The piston rod of a grapple's closing cylinder pushes with 78 kN and pulls with 47 kN, in dust and rain. Lengths are from the piston's front face.

- Eye: a ring 60 mm across, its pin axis 284 mm ahead.
- Piston: 40 mm long, bored 24 mm, narrowing to 21 mm over the last 6 mm under its nut. The nut is M20, 24 mm high.
- No oil may pass between piston and rod; an O-ring 20 x 2.5 mm is to be used.
- Seals, wiper and guide ring in the cylinder's head are for a 40 mm rod, and it slides through them 182 mm at each grip.
- Fully out, the cylinder is 601 mm between its pins.
- The eye must be joined for good.
- 600 a year.

The seals give the 40 mm diameter, and buckling agrees. Even if the whole 601 mm were bare rod, its slenderness would be 601 / 10 = 60, too stocky for Euler's formula. Tetmajer's line for such steel gives 335 - 0.62 × 60 = 298 MPa, so on 1257 mm² it would buckle at about 375 kN, 4.8 times the push.

I turn it from C45. The front end is milled hollow to fit the 60 mm eye and welded to it with preheat. Only then is the rod ground and hard-chromed, so the weld can't spoil the sliding surface.

Behind a shoulder the rod steps down to 23.94 mm for the piston, then to M20 for the nut. The shoulder takes the push at about 140 MPa. The thread takes the pull: 47 kN on 245 mm² is 190 MPa. A groove of 20 mm floor diameter, 3.3 mm wide, holds the O-ring within the piston's bore.

A chamfer 4 mm long at the shoulder leads the rod through its seals when the head is slid on from the piston's end.

The part in OpenSCAD (millimetres):

```openscad
// Rod.

$fn = 96;

BASE_PIN = [48, 159];
KNEE_PIN = [467, 159];
RUN = 0.06;
LEAD = 1;
ROD_D = 40;
BARREL_D = 75;
OPEN_LENGTH = KNEE_PIN[0] - BASE_PIN[0];
EYE_D = 60;
CAP_END = 95;
PISTON_LENGTH = 40;
ROD_SPIGOT_D = 24;
ROD_THREAD_D = 20;
ROD_THREAD = 30;
PISTON_AT = CAP_END;
ROD_O_GROOVE = [-14, 3.3, 20]; // start, width, floor

function saddle_horn(d) = sqrt(pow(EYE_D, 2) - pow(d, 2)) / 2;

ROD_SHOULDER = PISTON_AT + PISTON_LENGTH;
ROD_LENGTH = OPEN_LENGTH - ROD_SHOULDER; // from the piston's shoulder to the knee pin
ROD_TAIL = -PISTON_LENGTH - ROD_THREAD + 2;
ROD_END = ROD_LENGTH - saddle_horn(ROD_D) - LEAD;

// A round piece from its half section (diameter, z).
module lathe(points) {
    rotate_extrude()
        polygon([for (p = points) [p[0] / 2, p[1]]]);
}

module ring(bore, outside, start, length) {
    lathe([[bore, start], [outside, start], [outside, start + length], [bore, start + length]]);
}

module saddle(z) {
    translate([0, 0, z])
        rotate([90, 0, 0])
            cylinder(h = 2 * BARREL_D, d = EYE_D, center = true, $fn = 192);
}

module rod_outside() {
    d = ROD_SPIGOT_D - RUN;
    lathe([
        [0, ROD_TAIL],
        [ROD_THREAD_D - 3, ROD_TAIL],
        [ROD_THREAD_D, ROD_TAIL + 1.5],
        [ROD_THREAD_D, 8 - PISTON_LENGTH],
        [d, 12 - PISTON_LENGTH],
        [d, 0],
        [ROD_D - 3, 0],
        [ROD_D, 4],
        [ROD_D, ROD_END],
        [0, ROD_END]
    ]);
}

difference() {
    rod_outside();
    ring(ROD_O_GROOVE[2], ROD_D, ROD_O_GROOVE[0], ROD_O_GROOVE[1]);
    saddle(ROD_LENGTH);
}
```
